- Slides in slot 1 of a three-jaw lathe chuck, driven by a spiral, and carries a changeable top jaw.
- x runs outward from the nose, depth back from the chuck's face; mm.
- Slot: 27.6 wide, 29.5 deep; a rib on each wall, depth 10 to 20, 16.5 between them. It is marked with one dot.
- Spiral: 9 pitch, ridge 4.5 wide, crest at depth 26.34, root at 29.5, mid-radius 44.75 to 72.9. Groove centres lie at x = 4.5 and every 9 beyond.
- Top jaw: seats 5 in front of the face; groove 7.98 wide, 4 deep; cross key 12.66 wide, 3 high, at x = 41; M10 screws at x = 18.78 and 63.23, reaching depth 6.
- Nose travels from radius 2 to 45, between two other jaws at 120°.
- Load: 20 kN at 47 in front of the face; 30 kN on the teeth. It grips inward on bars and outward in rings.
- Chips, coolant; 3,000 a year.

Grip enters far in front of the face and is answered at the spiral, so the jaw tips hard on its ribs. Its 10.03 mm grooves run on them with 0.03 mm of play. The flanges behind the ribs are 6 mm thick, with a 1.2 mm radius at the root, where the tipping load bends them.

Seven teeth, 4.2 mm thick, start at x = 4.5. With six, only one would bear when the nearly closed jaws grip a ring from inside. Each tooth is a crescent: its outer side has a 41 mm radius to clear the tightest turn, its inner side 76 mm to clear the widest.

The front has a 7.94 mm tongue, a 12.70 mm keyway and two M10 threads. The nose is bevelled to a 120° point with a narrow land, so three jaws can close together. One dot behind the teeth matches the slot.

It is forged in 16MnCr5, milled, case-hardened and ground, with the tooth flanks spark-eroded.

The part in CadQuery (millimetres):

```python
"""Master jaw 1. The chuck's face is z = 0 and z runs forward, so a point at depth 10 has z = -10."""

import cadquery as cq
import math

GUIDE_PLAY = 0.03  # ground jaws on ground ribs
EDGE = 0.5  # edge break
ROOT_FILLET = 0.8  # at the roots of the jaw's teeth
HUB_R = 41
SCREW_D = 10
SCREW_PITCH = 1.5
CORE_D, THREAD_DEPTH, CORE_DEPTH = SCREW_D - SCREW_PITCH, 14.5, 19
RIB_GAP, RIB_FRONT, RIB_BACK = 16.5, 10, 20
MARK_D = 2.5
MARK_PITCH = 4
MARK_X = 73
JAW_W = 27
BEVEL_ANGLE = 30
NOSE_BEVEL = 6
MASTER_L, MASTER_BACK, JOINT = 78, 26, 5
RELIEF_W, RELIEF_DEPTH = 2.5, 0.8  # run-outs for the grinding wheel
FLANGE_FILLET, FLANGE_UNDERCUT = 1.2, 0.2  # round run-out at the rear flanges, which hold the jaw against tipping
TOP_H = 47
TRUING_R, NOSE_STOCK, BACK_TAPER = 18, 0.3, 0.08  # unloaded, the tips stand in by the taper and grip first
RISER_CENTRE = -TRUING_R
SERRATION_PITCH, SERRATION_DEPTH = 5.5, 1.3
MASTER_SERRATIONS = [-2.5 - i * SERRATION_PITCH for i in range(4)]
NOTCH_L = 2
KEY_X = 41
KEYWAY_W = 12.7
KEYWAY_DEPTH = 4.3
TONGUE_W = 7.94
TONGUE_H = 3
JAW_SCREW_SPACING = 44.45
JAW_SCREW_X = (KEY_X - JAW_SCREW_SPACING / 2, KEY_X + JAW_SCREW_SPACING / 2)
SCROLL_R = 76
PITCH = 9
FIRST_TOOTH, JAW_TEETH, TOOTH_W, TOOTH_H = 4.5, 7, 4.2, 3.2
TOOTH_HOLLOW_R, TOOTH_ROUND_R = SCROLL_R, HUB_R  # a crescent clears the widest and the tightest turn
TOOTH_OFFSET = PITCH / (2 * math.pi)  # the spiral's centre of curvature lies beside the axis
FROM_BASE = (True, True, False)


def tooth_places(number):
    """Each jaw's teeth lie a third of a pitch further out than those of the jaw before."""
    return [FIRST_TOOTH + PITCH * (i + (number - 1) / 3) for i in range(JAW_TEETH)]


def marks(number):
    """Where the dots of a jaw's number lie along their row."""
    return [MARK_PITCH * (i - (number - 1) / 2) for i in range(number)]


def jaw_outline(length):
    side, slope = JAW_W / 2, math.tan(math.radians(BEVEL_ANGLE))
    half = [(-NOSE_STOCK, side - (NOSE_BEVEL + NOSE_STOCK) / slope), (NOSE_BEVEL, side), (length, side)]
    return [(x, -y) for x, y in half] + half[::-1]


def tapped_hole():
    return (
        cq.Workplane("XY", origin=(0, 0, -CORE_DEPTH))
        .circle(CORE_D / 2)
        .extrude(CORE_DEPTH - THREAD_DEPTH)
        .faces(">Z")
        .workplane()
        .circle(SCREW_D / 2)
        .extrude(THREAD_DEPTH)
    )


def serrations(heights):
    """Vee grooves across a jaw's end."""
    return (
        cq.Workplane("XZ", origin=(0, JAW_W / 2, 0))
        .pushPoints([(-EDGE, z) for z in heights])
        .polygon(4, 2 * (SERRATION_DEPTH + EDGE))
        .extrude(JAW_W)
    )


def nose_bore():
    """The bore that is ground through the noses of all six jaws."""
    bore = cq.Solid.makeCone(
        TRUING_R + BACK_TAPER,
        TRUING_R,
        TOP_H + MASTER_BACK,
        cq.Vector(RISER_CENTRE, 0, -MASTER_BACK),
        cq.Vector(0, 0, 1),
    )
    return cq.Workplane(obj=bore)


def crescent(x):
    """A tooth's crescent, longer and taller than the tooth."""
    reach = JAW_W / 2 + 2 * TOOTH_OFFSET
    front, back = x + TOOTH_W / 2, x - TOOTH_W / 2
    front_end = front - TOOTH_ROUND_R + math.sqrt(TOOTH_ROUND_R**2 - reach**2)
    back_end = back - TOOTH_HOLLOW_R + math.sqrt(TOOTH_HOLLOW_R**2 - reach**2)
    return (
        cq.Workplane("XY", origin=(0, TOOTH_OFFSET, -MASTER_BACK - 3 * TOOTH_H))
        .moveTo(back_end, -reach)
        .lineTo(front_end, -reach)
        .threePointArc((front, 0), (front_end, reach))
        .lineTo(back_end, reach)
        .threePointArc((back, 0), (back_end, -reach))
        .close()
        .extrude(4 * TOOTH_H)
    )


number = 1

waist, groove_w = (RIB_GAP - GUIDE_PLAY) / 2, RIB_BACK - RIB_FRONT + GUIDE_PLAY
groove_z = -(RIB_FRONT + RIB_BACK) / 2
jaw = (
    cq.Workplane("XY", origin=(0, 0, -MASTER_BACK - TOOTH_H))
    .polyline(jaw_outline(MASTER_L))
    .close()
    .extrude(TOOTH_H + MASTER_BACK + JOINT + TONGUE_H)
)

# Guide grooves and tongue, with their reliefs
for y, z, width, height in [
    (waist + JAW_W / 2, groove_z, JAW_W, groove_w),
    (waist, groove_z + (groove_w - RELIEF_W) / 2, 2 * RELIEF_DEPTH, RELIEF_W),
    (TONGUE_W / 2 + JAW_W / 2, JOINT + TONGUE_H / 2, JAW_W, TONGUE_H),
    (TONGUE_W / 2 + RELIEF_W / 2, JOINT - RELIEF_DEPTH / 2, RELIEF_W, RELIEF_DEPTH),
]:
    jaw = jaw.cut(cq.Workplane("YZ").pushPoints([(y, z), (-y, z)]).rect(width, height).extrude(MASTER_L))
flange_y = waist + FLANGE_FILLET - RELIEF_DEPTH
flange_z = groove_z + FLANGE_FILLET - FLANGE_UNDERCUT - groove_w / 2
jaw = jaw.cut(
    cq.Workplane("YZ")
    .pushPoints([(flange_y, flange_z), (-flange_y, flange_z)])
    .circle(FLANGE_FILLET)
    .extrude(MASTER_L)
)

jaw = jaw.cut(cq.Workplane("XY", origin=(KEY_X, 0, JOINT)).box(KEYWAY_W, JAW_W, 2 * KEYWAY_DEPTH))
jaw = jaw.cut(
    cq.Workplane("XY", origin=(0, 0, JOINT - RELIEF_DEPTH)).box(2 * NOTCH_L, JAW_W, 2 * TONGUE_H, centered=FROM_BASE)
)
for x in JAW_SCREW_X:
    jaw = jaw.cut(cq.Workplane("XY", origin=(x, 0, JOINT)).box(KEYWAY_W, JAW_W, TONGUE_H, centered=FROM_BASE))
    jaw = jaw.cut(tapped_hole().translate((x, 0, JOINT)))
jaw = jaw.cut(serrations(MASTER_SERRATIONS))

# Crescent teeth, with round roots and chamfered crests
gaps = cq.Workplane("XY", origin=(MASTER_L / 2, 0, -MASTER_BACK - 2 * TOOTH_H)).box(
    2 * MASTER_L, JAW_W + 2 * EDGE, 2 * TOOTH_H, centered=FROM_BASE
)
for x in tooth_places(number):
    gaps = gaps.cut(crescent(x))
jaw = jaw.cut(gaps)
jaw = jaw.edges("%CIRCLE").filter(lambda e: abs(e.Center().z + MASTER_BACK) < 0.01).fillet(ROOT_FILLET)
jaw = jaw.faces("<Z").edges("%CIRCLE").chamfer(EDGE)

for mark in marks(number):
    dot = cq.Solid.makeCone(MARK_D / 2, 0, MARK_D / 2, cq.Vector(MARK_X, mark, -MASTER_BACK), cq.Vector(0, 0, 1))
    jaw = jaw.cut(cq.Workplane(obj=dot))
jaw = jaw.cut(nose_bore())

result = jaw
```
